The operator steers a hanging lifter by this bar, pushing, pulling or leaning with up to 200 N on either hand.

Datum: the bar's middle.

- Two uprights, 25 mm wide, at ±252 mm. The bar passes through their 22.25 mm holes and is welded there.
- A valve bracket at the middle, with a 22.4 mm hole, is welded on too.
- Rubber grips for a 22 mm bar, 110 mm long with a 5 mm closed end, are pushed on at both ends.
- A rating plate 56 mm wide sits in front of the bar, centred at +302 mm, on two M4 screws 20 mm apart that pass from front to back.

Workshop use, often with oily gloves. 60 a year.

Grips and holes call for a 22 mm round bar. Tube with a 2 mm wall, in weldable S235, is light and needs only a saw and a drill.

The length follows from what sits outside the right upright. The upright ends at 264.5 mm and the plate fills 274 to 330 mm. With the bar 880 mm long, the grip begins at 335 mm.

A hand in the middle of a grip pulls at 390 mm. At the upright's face that gives 200 × 125.5 = 25 N m on 577 mm³, or 44 MPa. The weakest place is the plate's inner screw hole, at 292 mm. In a level push or pull the two 4.5 mm openings lie in the most stressed fibres and leave about 413 mm³: 47 MPa.

The bar is zinc coated after welding, before the grips go on.

The part in CadQuery (millimetres):

```python
"""Handlebar."""

import cadquery as cq

HANDLE_BAR_L = 880
HANDLE_D = 22
HANDLE_WALL = 2
PLATE_X = 302
PLATE_SCREW = 10
SIDES = (-1, 1)


def round_tube(length):
    return (
        cq.Workplane("YZ")
        .circle(HANDLE_D / 2)
        .circle(HANDLE_D / 2 - HANDLE_WALL)
        .extrude(length / 2, both=True)
    )


screw_holes = (
    cq.Workplane("XZ")
    .pushPoints([(PLATE_X + s * PLATE_SCREW, 0) for s in SIDES])
    .circle(4.5 / 2)
    .extrude(HANDLE_D, both=True)
)

result = round_tube(HANDLE_BAR_L).cut(screw_holes)
```
